Each wheel of a rover has a motor controller on the outside of its steel fork leg. This part is the floor of the controller's box and the way out for its heat.
- Circuit board: 130 x 96 x 1.6 mm, centred, M3 screws at (±60, ±43) that run on into the leg
- Solder joints under the board need up to 3 mm of room
- Heat: 10 W steady, 45 W for 15 s, from switches above a central area of 80 x 24 mm; a soft pad of 3 W/mK, 4.5 mm thick when free, bridges the gap
- The box's walls stand on a foam gasket, 3.3 mm wide, round an outline of 140 x 160 mm
- Behind a cover, but exposed to damp and dust
- Quantity: 40 a year

Heat has to pass from board to leg, so the floor is metal and lies flat on the leg. I start from 8 mm flat bar of 6061-T6, sawn to 140 x 160, and mill a pocket 4 mm deep under the board.

That depth clears the solder joints and squeezes the soft pad from 4.5 to 4 mm, so it touches both sides. At 10 W the pad costs 10 x 0.004/(3 x 0.00192) = 7 K; a lasting 45 W would cost 31 K.

The pocket is 132 x 98 mm and leaves a 12 mm boss at each corner. The board rests on these, and the screws clamp it through 3.4 mm holes. Along the long sides a rim 4 mm wide remains, just enough for the gasket. The pocket's corners are rounded to 5.5 mm, so an ordinary end mill cuts them.

The part in build123d (millimetres):

```python
"""Controller tray."""

from build123d import *

TRAY = (140, 160, 8)
TRAY_FLOOR = 4
TRAY_SCREWS = (120, 86)
TRAY_BOSS = 12
DRIVE_BOARD = (130, 96)
CLEAR = {3: 3.4, 4: 4.5, 5: 5.5, 6: 6.6, 8: 9}
RISE = (Align.CENTER, Align.CENTER, Align.MIN)
BOTH = (-1, 1)


def grid(size):
    """The four corners of a rectangle about the origin."""
    return [(a * size[0] / 2, b * size[1] / 2) for a in BOTH for b in BOTH]


def tray_pocket():
    """The room under the controller board, round four corner bosses."""
    w, h = DRIVE_BOARD[0] + 2, DRIVE_BOARD[1] + 2
    with BuildSketch() as pocket:
        Rectangle(w, h - 2 * TRAY_BOSS)
        Rectangle(w - 2 * TRAY_BOSS, h)
        fillet(pocket.vertices(), 5.5)
    return pocket.sketch


with BuildPart() as tray:
    Box(*TRAY, align=RISE)
    extrude(Pos(0, 0, TRAY_FLOOR) * tray_pocket(), TRAY[2], mode=Mode.SUBTRACT)
    with Locations(*grid(TRAY_SCREWS)):
        Hole(CLEAR[3] / 2)

result = tray.part
```
